Each arm of a serving robot stands 86 mm out from the frame, and this part bridges that distance. On the inside it meets a 4 mm steel plate with a laser-cut 20 mm hole, on the outside a 10 mm aluminium arm link with a reamed 20 mm hole and four curved slots for the screws, 7.2 mm wide, in which the arm can be turned 8° each way to level the tray before it is clamped. Four M6 screws on a 36 mm circle run through everything and pull with 5.8 kN each. A loaded tray twists the joint with up to 25 N m about its axis, and the arm must not slip. A thin sensor lead with its small plug runs through the centre. The torso's skin leaves a 50 mm hole to pass. With two arms a robot, 200 are needed a year.

Friction on the end faces has to hold 25 N m. Four screws at 5.8 kN on an 18 mm radius, with a friction of 0.15, hold about 63 N m, so no keys or teeth are needed; the hub must only be stiff, square and flat-ended.

I turn it from aluminium, 48 mm across to pass the 50 mm hole, and 86 mm between faces. The screws press its slotted neighbour on it with 23 kN over roughly 1,200 mm², about 19 MPa.

A short pilot at each end centres the joint. The inner one is 19.7 mm, loose enough for a laser-cut hole. The outer one is 19.95 mm, close in the reamed link, because that end places the arm. They are 3.5 and 8 mm long, shorter than the plates they enter, so their tips never hold the faces apart. The corners at their feet still could: a turning tool leaves a small radius there, and the reamed link, with only 0.025 mm of room all round, would ride up on it. On a radius of 0.4 mm it would stop about 0.26 mm short of the face. So each pilot has a groove 1 mm wide and 0.4 mm deep right at the face, and the radius lies in there, clear of the hole's edge.

The lead has a 14 mm bore. The screw holes are 8 mm for M6, since they are drilled from both ends and may meet slightly off line.

CAD program (CadQuery, mm):

```python
"""Shoulder hub."""

import math
import cadquery as cq

SHOULDER_X = 210
UPPER_SWING = 23
CHASSIS_T = 4
POST = 20
POST_X = 110
YOKE_X = POST_X + POST / 2 + CHASSIS_T
HUB_D = 48
HUB_PILOT = 20
HUB_BORE = 14
HUB_HOLE = 8
HUB_SCREW_R = 18
HUB_SPIGOT = 8
HUB_RELIEF_W = 1
HUB_RELIEF_DEPTH = 0.4


def sin(angle):
    return math.sin(math.radians(angle))


def cos(angle):
    return math.cos(math.radians(angle))


def polar(radius, angles):
    return [(radius * cos(a), radius * sin(a)) for a in angles]


def turned(points):
    """A body of revolution about z, from its section's corners (radius, z)."""
    return cq.Workplane("XZ").polyline(points).close().revolve(360, (0, 0, 0), (0, 1, 0))


HUB_ANGLES = [angle - UPPER_SWING for angle in (45, 135, 225, 315)]


def hub_profile():
    """A loose pilot for the yoke's cut hole, and a close one for the link's reamed hole. A groove at each foot takes the turning tool's radius."""
    length, loose, close = SHOULDER_X - YOKE_X, HUB_PILOT / 2 - 0.15, HUB_PILOT / 2 - 0.025
    tip = length + HUB_SPIGOT
    return [(loose - 0.5, -3.5), (loose, -3), (loose, -HUB_RELIEF_W), (loose - HUB_RELIEF_DEPTH, -HUB_RELIEF_W), (loose - HUB_RELIEF_DEPTH, 0),
            (HUB_D / 2, 0), (HUB_D / 2, length), (close - HUB_RELIEF_DEPTH, length), (close - HUB_RELIEF_DEPTH, length + HUB_RELIEF_W),
            (close, length + HUB_RELIEF_W), (close, tip - 0.5), (close - 0.5, tip)]


profile = hub_profile()
hub = turned([(HUB_BORE / 2, profile[0][1]), *profile, (HUB_BORE / 2, profile[-1][1])])
holes = (
    cq.Workplane("XY")
    .pushPoints(polar(HUB_SCREW_R, HUB_ANGLES))
    .circle(HUB_HOLE / 2)
    .extrude(SHOULDER_X, both=True)
)

result = hub.cut(holes)
```
